Each of a small gripper's two air ports needs a fixed restriction, 10,000 a year in all. It slows the piston so that a stroke of 1.8 cm³ takes no more than 80 ms at 6 bar, yet doesn't slam.

Depths are from the step at the bottom of the port's 2.5 mm core hole, in an aluminium body.

1. Below the step is a 2 mm H7 seat, 3 mm deep, then a 1.8 mm duct to the cylinder.
2. The M3 thread for the customer's fitting ends 1.3 mm above the step; stay below it.
3. Air flows both ways at up to 8 bar. Exhaust air pushes the piece out toward the fitting, and it must stay put without a seal or a screw.
4. It is fitted from outside, through the thread, and must stop at a known depth.

Holding by fit alone asks for a round plug pressed into the seat. Exhaust air at 8 bar pushes on it with only 0.8 x 3.14 = 2.5 N. The shank is 2.02 mm, finely turned to h6, which makes it 0.004 to 0.020 mm tight in the H7 hole. It is 2.2 mm long, so it ends short of the seat's floor, and its tip is tapered to start straight.

A head of 2.4 mm passes the 2.5 mm core hole and lands on the step, which sets the depth. At 0.8 mm high it stays 0.5 mm below the thread.

The hole is 0.55 mm, straight through 3 mm. That is 5.5 diameters, an easy drilling depth in free-cutting brass. I expect strokes of 50 to 70 ms from it, to be tested. The piece is turned, drilled and parted off the bar in one go.

The part in CadQuery (millimetres):

```python
"""Throttle. Its head bears on z = 0."""

import cadquery as cq

THROTTLE_D, THROTTLE_PRESS, THROTTLE_L, THROTTLE_LEAD = 2, 0.02, 2.2, 0.2
THROTTLE_HEAD_D, THROTTLE_HEAD_H, ORIFICE_D = 2.4, 0.8, 0.55


def half_section(*points):
    """A turned piece's section from (diameter, z) points."""
    return cq.Workplane("XZ").polyline([(d / 2, z) for d, z in points]).close()


d = THROTTLE_D + THROTTLE_PRESS
throttle = half_section(
    (ORIFICE_D, -THROTTLE_L), (d - THROTTLE_LEAD, -THROTTLE_L), (d, 2 * THROTTLE_LEAD - THROTTLE_L), (d, 0),
    (THROTTLE_HEAD_D, 0), (THROTTLE_HEAD_D, THROTTLE_HEAD_H), (ORIFICE_D, THROTTLE_HEAD_H),
).revolve(360, (0, 0, 0), (0, 1, 0))

result = throttle
```
